A two-cell lithium pack of 100 g lies in an open cradle inside a desk robot, which can fall over. Something must shut the cradle and keep the cells away from the soldered pins of a circuit board above. Datum: the centre of the cradle's mouth, heights in mm from its plane.
- Mouth: 69.4 x 20.4. The pack's top lies at -1.4, under a foam pad 50 x 14, 2 thick when free, that has to be squeezed to that gap. The cells are round, 19 across, and lie along the mouth, so the pack falls away from its top toward the mouth's long sides. Its three wires come out at one end of the mouth, 32.5 from the centre, and need that end open.
- Four pilot holes for 2.2 screws in the flat face round the mouth, at ±16 along it and ±15.7 across it.
- The board's back is at 6; pins and screw heads share that space.
- A fall is taken as 50 g, so the pack pushes with 50 N.
- It must insulate.
- Needed: 10,000 a year, at up to 45 °C inside.

An insulating cover with this little height points to a ribbed plastic plate. I mould it in PC-ABS, which is tough enough for knocks.

The plate is 58 x 22 mm and 2.2 mm thick. Five ribs, 2 mm high, run across it between the screw rows, so it ends at 4.2 mm and leaves 1.8 mm for the board's pins. Four ears reach out to the screws. At the plate's edge, 25 N on each side with a 4.7 mm lever bends two ears 8.4 mm wide: 117 N mm / 13.6 mm³ = 9 MPa.

Each screw head sits in a shallow seat that leaves 1.6 mm of plastic under it, which keeps the heads below the ribs.

Two lips, 52 mm long, dip 2.4 mm into the mouth with about 0.25 mm of play a side. They find the place across the mouth while the pad is being squeezed, before the first screw holds. Along the mouth they leave 8.7 mm each way, so there the holes are lined up by eye.

CAD program (CadQuery, mm):

```python
"""Battery strap."""

import cadquery as cq

SIDES = (1, -1)
RIB = 1.3
PACK = (68, 37, 19)
PACK_PLAY = 0.6
STRAP, STRAP_EAR, STRAP_HOLES = (58, 22, 2.2), (6.4, 1.6), [(s * 16, t * 15.7) for s in SIDES for t in SIDES]
SMALL = 2.2
CLEAR = {SMALL: 2.5}


def make_battery_strap():  # it shuts the cradle, and keeps the cells from the main board's pins
    (w, h, t), (ear, ear_t), lip_y = STRAP, STRAP_EAR, (PACK[2] + PACK_PLAY) / 2 - 0.5
    x, y = STRAP_HOLES[0]
    strap = cq.Workplane("XY").rect(w, h).extrude(t).edges("|Z").fillet(2)
    ears = cq.Workplane("XY").rarray(2 * x, 1, 2, 1).slot2D(2 * y + ear + 2, ear + 2, 90).extrude(t)
    # ribs
    ribs = cq.Workplane("XY", origin=(0, 0, t)).rarray(x / 2, 1, 5, 1).rect(RIB, h - 1).extrude(2)
    # lips, which find the cradle's mouth
    lips = cq.Workplane("XY").rarray(1, 2 * lip_y, 1, 2).rect(w - 6, RIB).extrude(-2.4, taper=3)
    return (
        strap.union(ears)
        .union(ribs)
        .union(lips)
        .copyWorkplane(cq.Workplane("XY", origin=(0, 0, t)))
        .pushPoints(STRAP_HOLES)
        .cboreHole(CLEAR[SMALL], 4.8, t - ear_t)
    )


result = make_battery_strap()
```
